On each of a module's two substrates, a pair of diodes feeds 200 A to the DC plus terminal. This conductor joins them. Datum: module centre, mm.
- It is brazed to ceramic that ends at x 37, y 0.5 and y 27.5; keep 0.9 from those edges.
- Diodes: 7.3 square, soldered on at (29.95, 14.5) and (29.95, 22.5).
- Terminal foot: x 21.2 to 34.8, y 2 to 7.5, soldered on.
- Neighbouring copper ends at x 20 for y below 10.2, and at x 23.5 for y above 11. Gel fills the gaps; keep at least 0.7.
- The ceramic side removes heat at about 30 mm²K/W.
- The second substrate is a mirror image.
- No etching; 100,000 a year.

The terminal's foot is wider than the track can be at the diodes, which makes the track an L. The main part is 11.7 x 25 mm and carries both diodes. An ear 3.5 mm wide and 8.7 mm long reaches under the rest of the foot. The gap to neighbouring copper is 0.8 mm, and the margin to the ceramic's edges 1 mm.

All of the current flows along the main part toward the foot: 200 / (11.7 x 0.3) = 57 A/mm². This heats the foil by about 0.02 W/mm², less than 1 K at the given cooling, so 0.3 mm is thick enough.

Oxygen-free copper suits the braze. The foil is blanked from strip, with corners rounded to 0.4 mm, and is turned over for the mirrored substrate, which saves a second die.

The part in FreeCAD (millimetres):

```python
"""Plus track. Carries the chopper diodes."""

import FreeCAD as App
import Part
from FreeCAD import Vector

TILE_L = 74
TILE_W = 27
TILE_Y = 14
FOIL_T = 0.3
FOIL_R = 0.4
MARGIN = 1
GAP = 0.8
MINUS_L = 40
MINUS_W = 8.7
LANDING_W = 2.7
COPPER_X, COPPER_IN, COPPER_OUT = TILE_L / 2 - MARGIN, TILE_Y - TILE_W / 2 + MARGIN, TILE_Y + TILE_W / 2 - MARGIN
ROW_IN = COPPER_IN + MINUS_W + GAP
ROW_END = MINUS_L / 2 + GAP
LANDING_END = ROW_END + LANDING_W
PLUS = [(ROW_END, COPPER_IN), (COPPER_X, COPPER_IN), (COPPER_X, COPPER_OUT), (LANDING_END + GAP, COPPER_OUT),
        (LANDING_END + GAP, ROW_IN - GAP), (ROW_END, ROW_IN - GAP)]
outline = PLUS

points = [Vector(x, y, -FOIL_T / 2) for x, y in outline]
shape = Part.Face(Part.makePolygon(points + points[:1]))
copper = shape.extrude(Vector(0, 0, FOIL_T))
corners = [e for e in copper.Edges if e.BoundBox.ZLength > FOIL_T / 2]
copper = copper.makeFillet(FOIL_R, corners)

result = copper
Part.show(result)
```
